A piston pulls a ram back through this link, yet must run 2 mm free before it picks the ram up, so that its blow loosens a stuck tool. From the rear face of a stop collar, which it must hold on the ram, as datum, the collar reaches 15.85 mm forward with a 19.2 mm bore, opening at 45° to 21.2 mm at the datum, and the ram ahead of it has a 3/4-16 thread, 32 mm deep; to the rear, the piston is 31 mm long with a 28.5 mm bore, opening to 31.3 mm at its rear end, and is sealed on the link by a 22 × 3.5 mm O-ring. The housing leaves 54 mm across and 58 mm of length behind the datum, the 0.72 kg piston strikes at about 1 m/s with an estimated 22 kN, and 1,000 links are needed a year.

One headed stud does all of this: it clamps the collar to the ram, carries the piston and takes the blow. It is turned from 42CrMo4, hardened and tempered to 34 HRC, and blackened.

The 28 mm shank is 33 mm long, the piston's length plus the 2 mm free run. A blow pulls it with 36 MPa, and with 54 MPa at the O-ring groove's 22.8 mm root before the notch is counted. The groove squeezes the cord by 19% and lets the piston find its own centre.

The 42 mm head has a 1.5 mm fillet beneath it, which the piston's opened bore clears. The 42 mm stem passes the collar and enters the ram by 26 mm. Tightened with 150 N m on the 27 mm hexagon it holds 39 kN, about 160 MPa in the thread. That is more than the blow, so the joint does not open. Overall it reaches 51 mm behind the datum.

The part in CadQuery (millimetres):

```python
"""Coupler. Its shoulder, which clamps the stop collar to the ram, is at z = 0"""

from math import cos, radians, sin, tan
import cadquery as cq

STROKE = 25
RAP = 2  # the piston's free run before it picks up the ram
EDGE = 0.5  # chamfer on machined edges and hole mouths
COUPLER_TAP_D = 19.05  # 3/4-16 UNF
BORE = 70
CYLINDER_L = 103.2 + STROKE
CAP_T = 19.7
TUBE_L = CYLINDER_L - 2 * CAP_T
LEAD_L, LEAD_ANGLE = 1.4, 25  # lead-in for O-rings
LEAD = LEAD_L * tan(radians(LEAD_ANGLE))
SPIGOT_L = 6.8
BUMPER_T = 5
BUMPER_PRESS = 0.15  # under the air's steady force
STUD_GLAND_ROOT, STUD_GLAND_WIDTH = 22.8, 4.5
COLLAR_T = 8
ANVIL_H = 1.5
PISTON_L = TUBE_L - 2 * (SPIGOT_L + BUMPER_T - BUMPER_PRESS) - COLLAR_T - ANVIL_H - STROKE
STEM_L = 42
STEM_R = 0.8
THREAD_LEAD = 1.2
STUD_D, STUD_L, STUD_R, STUD_GLAND_AT = 28, PISTON_L + RAP, 1.5, 15
HEAD_D, HEAD_L = 42, 8
DRIVE_AF, DRIVE_L = 27, 10  # hexagon for a socket


def groove(body, root, width, at):
    """Cuts an outside groove about z, centred on z = at."""
    ring = cq.Workplane("XY", origin=(0, 0, at - width / 2)).circle(BORE / 2).circle(root / 2).extrude(width)
    return body.cut(ring)


def hexagon(across, z):
    corner_r = across / 2 / cos(radians(30))
    corners = [(corner_r * cos(radians(a)), corner_r * sin(radians(a))) for a in range(30, 390, 60)]
    return cq.Workplane("XY", origin=(0, 0, z)).polyline(corners).close()


head_end = STUD_L + HEAD_L
coupler = (
    cq.Workplane("XZ")
    .moveTo(0, -STEM_L)
    .lineTo(COUPLER_TAP_D / 2 - THREAD_LEAD, -STEM_L)
    .lineTo(COUPLER_TAP_D / 2, THREAD_LEAD - STEM_L)
    .lineTo(COUPLER_TAP_D / 2, -STEM_R)
    .tangentArcPoint((STEM_R, STEM_R))
    .lineTo(STUD_D / 2 - LEAD, 0)
    .lineTo(STUD_D / 2, LEAD_L)
    .lineTo(STUD_D / 2, STUD_L - STUD_R)
    .tangentArcPoint((STUD_R, STUD_R))
    .lineTo(HEAD_D / 2 - EDGE, STUD_L)
    .lineTo(HEAD_D / 2, STUD_L + EDGE)
    .lineTo(HEAD_D / 2, head_end)
    .lineTo(0, head_end)
    .close()
    .revolve(360, (0, 0, 0), (0, 1, 0))
)
coupler = groove(coupler, STUD_GLAND_ROOT, STUD_GLAND_WIDTH, STUD_GLAND_AT)
coupler = coupler.union(hexagon(DRIVE_AF, head_end).extrude(DRIVE_L))

result = coupler
```
